Two upright cheeks under the steering plate of a wrapping robot hold the front axle and the tiller's hinge. 3,000 a year. Datum: steering axis at the floor, x rearward, z up, in mm.
- The steering plate's underside is at z 168 and reaches forward to x −104. The cheeks' inner faces are 68.6 apart.
- Front axle: 20 diameter at x 0, z 80; up to 1,100 N on each cheek.
- Tiller pin: 12 diameter at x −186, z 200. A sideways pull on the tiller puts 2,940 N up or down on each cheek.
- A stop bar, 20 diameter, joins the inner faces at x −216, z 175.
- Two screws with 9.6 heads lie between the cheeks at x −7, z 120 and x −186, z 140. They are fitted from the side.
- An M8 bolt, screwed into the steering plate from above, comes 2 mm out of its underside at x −17. Its thread is 1.6 mm outside the right-hand cheek's outer face.
- Stay behind x −245, where the bumper folds, and above z 40.

The tiller's pin lies 82 mm ahead of the plate that the cheek hangs from, so the cheek is a short cantilever. At x −104 it is 83 mm deep. With 8 mm of S235 the modulus is about 9,300 mm³, and 2,940 × 82 = 241 N m gives 26 MPa. The axle's 1,100 N bears on 20 × 8 mm, or 7 MPa.

The loads given act in the cheek's plane, so a flat laser-cut plate serves, welded along the steering plate. On the right-hand cheek the outer seam is left open from x −30 to −5, or it would run into the M8 bolt's thread. Its front rises to z 220 to surround the pin, and its lower edge slopes from the axle up to the nose at x −234.

The pivot holes have 0.3 mm of play for pins that are pushed in after coating. Two plain 16 mm holes let the screws and their key pass through. The stop bar needs no hole; it is welded to the inner face.

The model, in build123d:

```python
"""Steering cheek, drawn lying flat: x rearward from the steering axis, y up from the floor, thickness along z.

STEER_X, TILLER_X and the first of RETURN_ENDS are counted from the robot's rear axle.
"""

from build123d import *

UP = (0, 0, 1)
CUT = Mode.SUBTRACT
STEER_X = -660
TILLER_X = -846
TILLER_Z = 200
TILLER_PIN = 12
CHEEK_T = 8
FRONT_WHEEL_D = 160
FRONT_AXLE_D = 20
HEAD_Z = 168
CHEEK = [(40, HEAD_Z), (-115, HEAD_Z), (-162, 220, 18), (-234, 220, 22), (-234, 140, 25), (-35, 55, 30), (40, 55, 25)]
RETURN_ENDS = (-667, 60)
ACCESS_D = 16
LUG_HOLE = 48


def at(x, y, z, way=UP, x_dir=None):
    """A place whose z axis points along way."""
    return Plane((x, y, z), x_dir=x_dir, z_dir=way).location


def outline(*corners):
    """A sketch through corners (x, y) or (x, y, radius)."""
    with BuildSketch(mode=Mode.PRIVATE) as sketch:
        Polygon(*[c[:2] for c in corners], align=None)
        for c in corners:
            if len(c) > 2:
                fillet(sketch.vertices().sort_by_distance((c[0], c[1], 0))[0], c[2])
    return sketch.sketch


def along_z(sketch, z0, z1, mode=Mode.ADD):
    """Extrudes a sketch drawn in (x, y)."""
    extrude(Plane.XY.offset(z0) * sketch, amount=z1 - z0, dir=UP, mode=mode)


def places(spots, way):
    return [s if isinstance(s, Location) else at(*(*s, 0)[:3], way) for s in spots]


def holes(spots, d, way=UP, reach=15):
    """Holes that run reach to either side of the spots."""
    with Locations(*places(spots, way)):
        Cylinder(d / 2, 2 * reach, mode=CUT)


RETURN_REAR, RETURN_FRONT = (RETURN_ENDS[0], HEAD_Z - LUG_HOLE), (TILLER_X, TILLER_Z - RETURN_ENDS[1])

with BuildPart() as cheek:
    along_z(outline(*CHEEK), 0, CHEEK_T)
    holes([(0, FRONT_WHEEL_D / 2)], FRONT_AXLE_D + 0.3)
    holes([(TILLER_X - STEER_X, TILLER_Z)], TILLER_PIN + 0.3)
    holes([(x - STEER_X, z) for x, z in (RETURN_REAR, RETURN_FRONT)], ACCESS_D)

result = cheek.part
```
